- Job: hold a rotor motor on top of a drone's arm and a spray nozzle beneath it.
- Datum: rotor axis crossing the arm's axis; x outward along the arm.
- Arm: carbon tube 50 mm outside, 46 inside, ending at x = 58. A rubber cap needs the last 13 mm. The tube has a 5.2 mm hole on top at x = −30.
- Motor: flat foot 92 mm across, 44 mm above the axis, with M5 threads at x = ±22, y = ±33.5.
- Nozzle: flat flange 56 mm across, 40 mm below the axis, with 4.5 mm holes at x = ±21, y = 7. A 16 mm hose liner rises through its middle into the tube.
- Load: 335 N of lift and 16 N·m about the rotor axis. The pod must not turn on the tube.
- Outdoors, with farm chemicals; 2,000 a year.

The same section serves from end to end, and 2,000 a year pay for a die. So the pod is a 6061 extrusion, sawn to 90 mm, then bored, slit, drilled and anodised.

A ring 57 mm across is bored to 50.1 mm, which leaves 3.45 mm of wall. Two lugs below it, parted by a 2 mm slit, are drawn together by M5 screws at x = ±34. Friction grips the carbon, so the clamp screws need no holes in it, and an M5 set screw enters the tube's own hole as a peg against twist.

The motor plate is 78 mm wide and 7 mm thick. It overhangs the ring, so the motor screws go in from below, with their 8.5 mm heads just clear of the ring. Two voids under the plate save metal.

The hose hole lies across the slit and narrows as the clamp shuts. Drilled at 20 mm, it still leaves 18 mm with the slit fully closed, so the 16 mm liner goes in and out with the pod tight.

CAD program (build123d, mm):

```python
"""Motor pod."""

from build123d import *

CLEAR = {3: 3.4, 4: 4.5, 5: 5.5, 6: 6.6, 8: 9}  # ISO 273 clearance holes
TUBE_SEAT = 50.1
POD_L, POD_W, POD_TOP, POD_PLATE_W, POD_PLATE_T = 90, 57, 44, 78, 7
POD_LUG_W, POD_BOTTOM, POD_SLIT = 26, -40, 2
POD_CLAMP_X, POD_CLAMP_Z, POD_SET_X = 34, -33, -30
MOTOR_HOLES = [(x, y) for x in (-22, 22) for y in (-33.5, 33.5)]  # M5 on an 80 circle
DROP_D = 16
POD_DROP_D = DROP_D + 2 * POD_SLIT  # it lies across the slit, and clears the liner however far the clamp shuts
FLANGE_HOLES = [(-21, 7), (21, 7)]


def rod(at, direction, d, length, end_d=None):
    """A cylinder, or a cone to end_d, from a point along a direction."""
    plane = Plane(origin=at, z_dir=direction)
    return Solid.make_cone(d / 2, end_d / 2, length, plane) if end_d else Solid.make_cylinder(d / 2, length, plane)


def hole(at, along, d, depth, tap=False):
    return dict(at=tuple(at), along=tuple(along), d=d, depth=depth, tap=tap)


def bores(holes):
    return [rod(h["at"], h["along"], h["d"], h["depth"]) for h in holes]


def outline(*corners):
    """A flat face through (x, y) or (x, y, radius) corners."""
    with BuildSketch() as sketch:
        with BuildLine():
            Polyline(*[c[:2] for c in corners], close=True)
        make_face()
        for x, y, radius in (c for c in corners if len(c) == 3):
            fillet(sketch.vertices().sort_by_distance((x, y, 0))[0], radius)
    return sketch.sketch


def pod_section(bore):
    """The extruded section: motor plate, ring, clamp lugs and two voids."""
    half, plate, lug = POD_W / 2, POD_PLATE_W / 2, POD_LUG_W / 2
    under = POD_TOP - POD_PLATE_T
    with BuildSketch() as section:
        add(outline((0, POD_BOTTOM), (lug, POD_BOTTOM, 1), (lug, 0), (half, 0), (half, under, 0.5), (plate, under, 1), (plate, POD_TOP, 1), (0, POD_TOP)))
        add(outline((9, 28, 2), (24, 16, 2), (24, 38, 3), (9, 38, 3)), mode=Mode.SUBTRACT)
        mirror(about=Plane.YZ)
        Circle(half)
        Circle(bore / 2, mode=Mode.SUBTRACT)
    return section.sketch


def pod_holes():
    up, down, lug = (0, 0, 1), (0, 0, -1), POD_LUG_W / 2
    holes = [hole((0, 0, POD_BOTTOM), up, POD_DROP_D, 18), hole((POD_SET_X, 0, POD_TOP), down, 5, 20, tap=True)]
    holes += [hole((x, y, POD_TOP), down, CLEAR[5], POD_PLATE_T) for x, y in MOTOR_HOLES]
    holes += [hole((x, y, POD_BOTTOM), up, 4, 9, tap=True) for x, y in FLANGE_HOLES]
    for x in (-POD_CLAMP_X, POD_CLAMP_X):
        holes += [hole((x, -lug, POD_CLAMP_Z), (0, 1, 0), CLEAR[5], lug), hole((x, lug, POD_CLAMP_Z), (0, -1, 0), 5, lug, tap=True)]
    return holes


with BuildPart() as pod:
    with BuildSketch(Plane.YZ):
        add(pod_section(TUBE_SEAT))
        Rectangle(POD_SLIT, -POD_BOTTOM, align=(Align.CENTER, Align.MAX), mode=Mode.SUBTRACT)
    extrude(amount=POD_L / 2, both=True)
    add(rod((-POD_L / 2, 0, 0), (1, 0, 0), TUBE_SEAT + 1.6, 1, TUBE_SEAT - 0.4), mode=Mode.SUBTRACT)  # lead-in
    add(bores(pod_holes()), mode=Mode.SUBTRACT)

result = pod.part
```
